- Holds the couplings at which a robot's air and signal lines end on the arm, with the valves and filter that feed the gripper.
- Datum: midway between two M10 threads in a pad on the arm's left side; x forward, y out, z up. The threads are at z ±40. The pad is 46 x 122 mm, and the arm's flank lies 5 mm or more behind its face.
- Three air couplings with 26 mm hexagons and a fieldbus feed-through, all angled and with M16 bulkhead threads. Their lines arrive in front of the plate and must be easy to reach with a spanner.
- A valve block, 92 x 124 mm and 1.4 kg, and an air filter, 0.5 kg. Each has two M6 threads 40 mm apart, and both go behind the plate.
- A line may pull with 200 N.
- Weld dust and water. 1,000 a year.

The couplings look forward while the pad looks sideways, so the piece is an angle: a foot on the pad and a leaf across the arm. One 4 mm S235 blank, laser-cut and folded once, does it without a weld, and is painted.

The bend is the weak place. A 200 N pull on the outermost coupling, about 140 mm from the fold, gives 28 Nm on a section 130 x 4 mm, or roughly 80 MPa. That is why the foot is 130 mm high, a little more than the pad.

Above and below the foot the leaf starts 16 mm out from the pad, clear of the arm. It reaches about 175 mm out and is about 400 mm high, with room for the valve block at the top and the filter lower down.

The four 16.5 mm holes follow the outer edge, about 50 mm apart. A 26 mm hexagon is 30 mm over its corners, which leaves about 19 mm between them for a spanner.

CAD program (CadQuery, mm):

```python
"""Coupling plate, in the arm's coordinates: the datum between the M10 threads lies at (245, 124, -40), and x, y and z point the same way."""

import cadquery as cq

CLEAR = {3: 3.4, 4: 4.5, 5: 5.5, 6: 6.6, 8: 9, 10: 11, 12: 13.5, 16: 17.5, 20: 22, 24: 26}
PLATE_PAD = (245, 124, -40)
COUPLING_X, COUPLING_T, COUPLING_BEND, COUPLING_FOOT = 300, 4, 4, (222, -105, 25)
COUPLING_LEAF = [(140, 128, 10), (226, 150, 25), (300, 20, 200), (296, -150, 120), (248, -246, 25), (140, -256, 10)]  # (y, z, radius)
COUPLINGS = [(268, -78), (256, -126), (238, -172), (214, -216)]
VALVE_BLOCK, FILTER = (225, 62), (172, -150)

x0, z0, z1 = COUPLING_FOOT
pad_x, y, pad_z = PLATE_PAD
front = COUPLING_X + COUPLING_T
bend_outer = COUPLING_BEND + COUPLING_T

foot = (
    cq.Workplane("XY", origin=(0, 0, z0))
    .moveTo(x0, y)
    .lineTo(front - bend_outer, y)
    .tangentArcPoint((bend_outer, bend_outer))
    .lineTo(front, 140)
    .lineTo(COUPLING_X, 140)
    .lineTo(COUPLING_X, y + bend_outer)
    .tangentArcPoint((-COUPLING_BEND, -COUPLING_BEND))
    .lineTo(x0, y + COUPLING_T)
    .close()
    .extrude(z1 - z0)
)

leaf_plane = cq.Workplane("YZ", origin=(COUPLING_X, 0, 0))
leaf = leaf_plane.polyline([(v, z) for v, z, r in COUPLING_LEAF]).close().extrude(COUPLING_T)
for v, z, r in COUPLING_LEAF:
    corner = cq.selectors.NearestToPointSelector((COUPLING_X + COUPLING_T / 2, v, z))
    leaf = leaf.edges(corner).fillet(r)

coupling_holes = leaf_plane.pushPoints(COUPLINGS).circle(16.5 / 2).extrude(COUPLING_T)
block_holes = (
    leaf_plane.pushPoints([(v, z + dz) for v, z in (VALVE_BLOCK, FILTER) for dz in (-20, 20)])
    .circle(CLEAR[6] / 2)
    .extrude(COUPLING_T)
)
plate_holes = (
    cq.Workplane("XZ", origin=(0, y, 0))
    .pushPoints([(pad_x, pad_z + dz) for dz in (-40, 40)])
    .circle(CLEAR[10] / 2)
    .extrude(-COUPLING_T)
)

result = foot.union(leaf).cut(coupling_holes).cut(block_holes).cut(plate_holes)
```
